Closing a small folding drone from below, this cover meets the hull at z = 20.6 mm (x sideways from the centre line, y aft from the nose, z up from the ground) and stands on 3 mm feet. Two rear arms turn 125 degrees about x = ±27.5, y = 120, on 9 mm washers whose undersides lie at z = 12.9; it must stop them when open and folded, against 58 mN·m from their detents. Inside, a 2 W video module and its heat sink rest at z = 7.6 on four points 25 mm apart each way round y = 87, with fins 18.5 wide and 31 long reaching down to z = 2, and an 11 x 1 mm memory card goes in from the left at z = 11.1. A 7 mm camera looks down at y = 62, a 9 mm button sits at y = 111, and a finger must reach the battery's flange at the tail. The battery's plug, 10.2 mm wide and 5.2 high, passes through the tail at z = 16.4. Screws of 1.7 mm go up through the cover into the ends of the hull's two hinge pins, at z = 12.9, and into two bosses of the hull at x = ±6.5, y = 45.5, z = 18.6. At the front corners the cover carries the camera guard's two ears, whose lower edges lie at x = ±22.6, z = 20.7 and reach back to y = 46.6. Yearly need: 50,000, for dry weather up to 40 °C.

The cover is a PC-ABS tub with 1.1 mm walls, moulded with its mouth toward the core. Everything opens up or down except the card's slot, 12 x 1.8 mm, which needs the mould's one slide.

Ears at the tail carry a 9 mm seat under each arm's washer. The arms swing in notches whose ends are the stops. For stiffness, each open arm's stop is closed to a small box with the back of its ear. The notch ends lean 3 degrees, because the mould's halves shut along them.

The fins stand in a window of 19.4 x 32.2 mm, clear all round. Five slots in the chest let air in and four near the tail let it out. Four posts carry the video module, and round sockets locate the camera and the button. A recess 16 mm wide in the tail gives the finger its hold on the battery.

The bare fins are within a finger's reach: they stand 1 mm below the cover's underside, close to the button. In still air their 26 cm² shed 2 W at about 15 W/m²K only some 50 K over the air, at 90 °C on a 40 °C day, and bare metal burns within a second from about 65 °C. So the video module's designer is asked to hold it to 0.7 W whenever the rotors stand: 0.7 / (0.0026 x 15) is 18 K, which keeps the fins at about 58 °C, and a finger bears that for a few seconds. The module is to start at this limit and leave it only while the main board reports that the rotors turn, as their wash then cools the fins. The price is a smaller, slower picture on the ground. The cover leaves the fins bare in their open window, for the air they need.

The part in FreeCAD (millimetres):

```python
"""Belly cover."""

import math
import FreeCAD as App
import Part
from FreeCAD import Vector

WALL = 1.1
THIN = 1.0
DRAFT = 1.0
SLIGHT = 0.8
GAP = 0.1
SHUT, COVE = 3, 0.5  # the lean of edges along which the mould's halves shut on each other, and the radius between walls
PILOT = 1.4
CLEAR = 1.9
HEAD_ROOM = 3.5
BOSS = 3.7
TUBE = 5.5
BELLY_SEAM = 20.6
BELLY = 3
WAIST, CHEST, TAIL = 21.4, 40.5, 134.5
STERN = [(WAIST, 128, 14), (19.6, TAIL, 2)]
ROOT_R = 6.5
SWING = 125
NECK_OUT = 6.2
NECK_IN = -2.4
RING_SEAT = 9
RING_GAP = 0.8
REAR_HINGE = (27.5, 120, 13.7)
LOWER_EAR = [(-11, -12.4, 0), (6.4, -5, 6.3), (6.4, 4, 8), (1.6, 12.6, 1.8), (-11, 12.6, 0)]
EAR_UNDER = 10.5
STOP_BOX = [(-4, 6.3, 0), (-2.9, 4.9, 0), (6.5, 11.5, 0), (6.5, 13, 0), (-4, 13, 0)]
STOP_CORE = [(-2.8, 7.6, 0), (2.5, 11.3, 0), (-2.8, 11.3, 0)]
WINDOW_T = 0.5
GUARD_HALF = 23.3
CATCH_Y = 42.6
LEDGE_FROM = 36.4
GUARD_STOP = 18.6
GRIP = (8, 8, 11.4)
XT30_Z = 16.4
POWER_KEY = (0, 111)
VIDEO_Y, VIDEO_Z, VIDEO_HOLES, FLOW_Y = 87, 7.6, (12.5, 12.5), 62
SPREADER = (31, 31)
SPREADER_T = 0.9
SINK_FINS = 6
SINK_PITCH = 3.5
INLETS, OUTLETS, VENT = ((0, 11.5, 14.5), 42, 46.5), ((10.5, 13.5), 106, 120), 1.4
CHEST_SCREW = (6.5, 45.5)
KEY_D = 9
SIDES = (1, -1)


def tan(degrees):
    return math.tan(math.radians(degrees))


def whole(half):
    """A symmetric list of corners from its half."""
    return half + [(-x, y, r) for x, y, r in reversed(half) if x]


def rect(x0, x1, y0, y1, r=0):
    return [(x0, y0, r), (x1, y0, r), (x1, y1, r), (x0, y1, r)]


def both(solid):
    """A feature and its twin on the other side."""
    return [solid, solid.mirror(Vector(0, 0, 0), Vector(1, 0, 0))]


def outline(corners, inset=0.0, z=0.0):
    """Lines and arcs through corners (x, y, radius), set in by inset."""
    spots = [Vector(x, y, z) for x, y, _ in corners]
    hand = math.copysign(1, sum(a.cross(b).z for a, b in zip(spots, spots[1:] + spots[:1])))
    bends = []
    for before, here, after, (_, _, r) in zip(spots[-1:] + spots, spots, spots[1:] + spots[:1], corners):
        a, b = (here - before).normalize(), (after - here).normalize()
        turn = math.atan2(a.cross(b).z, a.dot(b))
        if abs(turn) < 1e-9:
            continue
        left = Vector(-a.y - b.y, a.x + b.x, 0).normalize()
        corner = here + left * (hand * inset / math.cos(turn / 2))
        r = r and max(r - inset * math.copysign(1, hand * turn), 0.2)
        reach = r * abs(math.tan(turn / 2))
        bends.append((corner - a * reach, corner + left * math.copysign(r / math.cos(turn / 2) - r, turn), corner + b * reach, r))
    edges = []
    for (start, middle, end, r), following in zip(bends, bends[1:] + bends[:1]):
        if r:
            edges.append(Part.Arc(start, middle, end).toShape())
        edges.append(Part.LineSegment(end, following[0]).toShape())
    return Part.Wire(edges)


def prism(corners, z0, z1, inset=0.0, draft=DRAFT):
    """An extrusion that narrows from z0 to z1 by its draft; a negative draft widens it."""
    if not draft:
        return Part.Face(outline(corners, inset, z0)).extrude(Vector(0, 0, z1 - z0))
    return Part.makeLoft([outline(corners, inset, z0), outline(corners, inset + abs(z1 - z0) * tan(draft), z1)], True, True)


def along_y(corners, y0, y1, inset=0.0, draft=0.0):
    """Corners are (x, z, radius)."""
    return prism(corners, -y0, -y1, inset, draft).rotated(Vector(0, 0, 0), Vector(1, 0, 0), 90)


def along_x(corners, x0, x1, inset=0.0, draft=0.0):
    """Corners are (y, z, radius)."""
    return prism(corners, x0, x1, inset, draft).rotated(Vector(0, 0, 0), Vector(1, 1, 1), 120)


def rod(start, end, d, draft=0.0):
    """A round bar of diameter d at its start, which narrows by its draft; a negative draft widens it."""
    way = end - start
    if draft:
        return Part.makeCone(d / 2, d / 2 - way.Length * tan(draft), way.Length, start, way)
    return Part.makeCylinder(d / 2, way.Length, start, way)


def peg(at, d, z0, z1, draft=0.0):
    return rod(Vector(at[0], at[1], z0), Vector(at[0], at[1], z1), d, draft)


def softened(solid, r, end=0):
    """The solid with the edges of one end rounded: 0 is the lowest face, -1 the highest."""
    face = sorted(solid.Faces, key=lambda f: f.CenterOfMass.z)[end]
    return solid.makeFillet(r, face.Edges)


def halfway(edge):
    """The point in the middle of an edge."""
    return edge.valueAt(edge.getParameterByLength(edge.Length / 2))


def new_edges(solid, *parts):
    """The edges along which the parts of a solid meet."""
    old = Part.makeCompound([edge for part in parts for edge in part.Edges])
    return [edge for edge in solid.Edges if old.distToShape(Part.Vertex(halfway(edge)))[0] > 0.001]


def coved(corners, inset):
    """The corners, round enough to keep a radius so far inside."""
    return [(x, y, max(r, inset + COVE + 0.2)) for x, y, r in corners]


def hollow(corners, floor, mouth, inset, draft=SLIGHT, r=COVE):
    """The room inside walls so thick: it widens from its floor to its mouth, and its corners are round."""
    return softened(prism(coved(corners, inset), floor, mouth, inset, -draft), r)


def pilot_hole(at, mouth, depth, d=PILOT):
    """The hole for a thread-forming screw, with its lead-in; depth is signed along z."""
    way = math.copysign(1, depth)
    return [peg(at, d, mouth, mouth + depth, SLIGHT), peg(at, d + 0.5, mouth, mouth + way * 0.3, 45)]


def screw_way(at, outside, seat):
    """A counterbore from the outside to the head's seat, and the clearance hole on from there."""
    return [peg(at, HEAD_ROOM, seat, outside, -SLIGHT), peg(at, CLEAR, seat, seat + math.copysign(WALL + 0.1, seat - outside))]


def at_hinge(feature):
    """A feature drawn for the left arm's hinge, arm along +y, at the rear hinge on both sides, where the arm points along -y."""
    x, y, z = REAR_HINGE
    return [
        feature.mirror(Vector(0, 0, 0), Vector(0, 1, 0)).translated(Vector(x, y, z)),
        feature.rotated(Vector(0, 0, 0), Vector(0, 0, 1), 180).translated(Vector(-x, y, z)),
    ]


def hinge_plan(corners):
    return [(REAR_HINGE[0] + x, REAR_HINGE[1] + y, r) for x, y, r in corners]


def swing_room(floor, mouth, lean=SHUT):
    """The notch that an arm swings in. Its two ends are the stops: they meet the arm at the notch's floor, and lean away toward its mouth."""
    def opened(x, y):
        spot = App.Rotation(Vector(0, 0, 1), -SWING).multVec(Vector(x, y, 0))
        return spot.x, spot.y, 0
    stop, inset = NECK_OUT + 0.03, floor * tan(SLIGHT)
    corners = [(NECK_IN - 0.03, 30, 0), (NECK_IN - 0.03, 0, 0), opened(0, 0.1), opened(stop, 0.1), opened(stop, 30), (30, 30, 0)]
    return [prism(corners, floor, mouth, inset, -lean), peg((0, 0), 2 * (ROOT_R + 0.3 - inset), floor, mouth, -SLIGHT)]


WAIST_PLAN = whole([(WAIST, CHEST, 1.5)] + STERN)


def tail_notch(z0, z1):
    """The battery plug's way through the tail, in the belly cover."""
    return along_y(whole([(6.2, z0, 1), (6.2 + (z1 - z0) * tan(SHUT), z1, 0)]), TAIL - 4, TAIL + 30)


def belly_body(depth=0.0):
    """The tub with the rear hinges' lower ears, or the room so deep inside it."""
    top = BELLY_SEAM + bool(depth)
    across = along_y(whole([(WAIST + 0.5, BELLY, 6), (WAIST + 0.5, 30, 0)]), 30, 140, depth)
    lengthwise = along_x([(CHEST - 2, 30, 0), (CHEST - 2, 13, 0), (CHEST + 7, BELLY, 6), (TAIL - 2, BELLY, 4), (TAIL + 2, 9, 0), (TAIL + 2, 30, 0)], -30, 30, depth)
    # A recess in the tail lets a finger hook the battery's flange
    recess = prism(rect(-GRIP[0], GRIP[0], TAIL - GRIP[1], TAIL + 12, 4), GRIP[2] + depth, 0, -depth, -2)
    recess = softened(recess, COVE + depth, -1)
    ear = prism(hinge_plan(LOWER_EAR), top, EAR_UNDER + depth, depth)

    tub = prism(coved(WAIST_PLAN, depth), top, 0, depth).common(across).common(lengthwise)
    if depth == WALL:
        tub = tub.makeFillet(COVE, [edge for edge in tub.Edges if halfway(edge).y < CHEST + 10 and BELLY + WALL + GAP < halfway(edge).z < 12])
    gripped = tub.cut(recess)
    if depth == WALL:
        gripped = gripped.makeFillet(COVE, new_edges(gripped, tub, recess))
    ears = both(softened(ear, COVE) if depth == WALL else ear)
    body = gripped.fuse(ears).removeSplitter()
    if not depth:
        body = body.makeFillet(COVE, new_edges(body, gripped, *ears))
    return body.Solids[0]


def belly_notches():
    return [notch for room in swing_room(-GAP, 12) for notch in at_hinge(room)] + [tail_notch(XT30_Z - 3.2, BELLY_SEAM + 2)]


CARD_SLOT = rect(VIDEO_Y - 6, VIDEO_Y + 6, VIDEO_Z + SPREADER_T + 1.8, VIDEO_Z + SPREADER_T + 3.6, 0.5)  # microSD, 11 x 1


def vents(slots, top):
    """Slots along y, which the core forms."""
    xs, y0, y1 = slots
    return [prism(rect(x - VENT / 2, x + VENT / 2, y0, y1, 0.6), BELLY - GAP, top, 0, -SLIGHT) for x in sorted({s * x for x in xs for s in SIDES})]


floor = BELLY + WALL
seat = REAR_HINGE[2] - RING_GAP  # the level that the pin's end is screwed down on
mid_wall = belly_body(WALL / 2)
belly = belly_body().cut(belly_body(WALL))

# Each open arm's stop is a wall 8 long, closed to a box with the ear's back
boxes = both(prism(hinge_plan(STOP_BOX), BELLY_SEAM, EAR_UNDER + WALL / 2, 0, -SLIGHT))
belly = belly.fuse([box.common(mid_wall) for box in boxes]).removeSplitter()
belly = belly.cut(both(hollow(hinge_plan(STOP_CORE), EAR_UNDER + WALL, BELLY_SEAM + 1, 0)))
for notch in belly_notches():
    belly = belly.cut(notch)
belly = belly.removeSplitter()
belly = belly.fuse(both(peg(REAR_HINGE, RING_SEAT, EAR_UNDER + WALL, seat, DRAFT))).removeSplitter()
belly = belly.fuse(both(peg(CHEST_SCREW, TUBE, BELLY_SEAM - 2, 0, -SLIGHT).common(mid_wall))).removeSplitter()
for at, top in ((REAR_HINGE, seat), (CHEST_SCREW, BELLY_SEAM - 2)):
    belly = belly.cut([hole for way in screw_way(at, 2, top - THIN) for hole in both(way)])
for dy in SIDES:
    at = (VIDEO_HOLES[0], VIDEO_Y + dy * VIDEO_HOLES[1])
    boss = peg(at, BOSS, VIDEO_Z, floor - 0.3, -SLIGHT).cut(pilot_hole(at, VIDEO_Z, floor - VIDEO_Z - 0.3))
    belly = belly.fuse(both(boss)).removeSplitter()

# Window for the heat spreader's fins, inlets in the chest, outlets in the tail, and the card's slot
# The fins can be touched: the video module is to keep to 0.7 W while the rotors stand
belly = belly.cut(prism(rect(-SINK_FINS * SINK_PITCH / 2 + 0.8, SINK_FINS * SINK_PITCH / 2 - 0.8, VIDEO_Y - SPREADER[1] / 2 - 0.6, VIDEO_Y + SPREADER[1] / 2 + 0.6, 1), floor + 0.1, BELLY - 0.1))
belly = belly.cut(vents(INLETS, 12) + vents(OUTLETS, floor + GAP))
belly = belly.cut(along_x(CARD_SLOT, WAIST - 3, WAIST + 1))

# Socket and window seat of the positioning camera
belly = belly.fuse(peg((0, FLOW_Y), 9.4, floor, floor + 2.9, DRAFT)).removeSplitter()
belly = belly.cut([peg((0, FLOW_Y), 7.1, floor + 0.4, floor + 3), peg((0, FLOW_Y), 4.5, BELLY, floor + 1), peg((0, FLOW_Y), 7.2, BELLY, BELLY + WINDOW_T)])

# Guide of the power button
belly = belly.fuse(peg(POWER_KEY, KEY_D + 2.4, floor, floor + 1.5, DRAFT)).removeSplitter()
belly = belly.cut(peg(POWER_KEY, KEY_D + 0.3, BELLY, floor + 2))

# Ledges that carry the guard
ledge = [(GUARD_HALF - 0.5, LEDGE_FROM, 1), (GUARD_HALF - 0.5, CATCH_Y + 3.4, 0), (WAIST - 0.6, CATCH_Y + 3.4, 0), (WAIST - 0.6, CHEST + 0.6, 0), (GUARD_STOP - 1, CHEST + 0.6, 0), (WAIST - 1, LEDGE_FROM, 0)]
belly = belly.fuse(both(prism(ledge, BELLY_SEAM, BELLY_SEAM - WALL))).removeSplitter()

result = belly
Part.show(result)
```
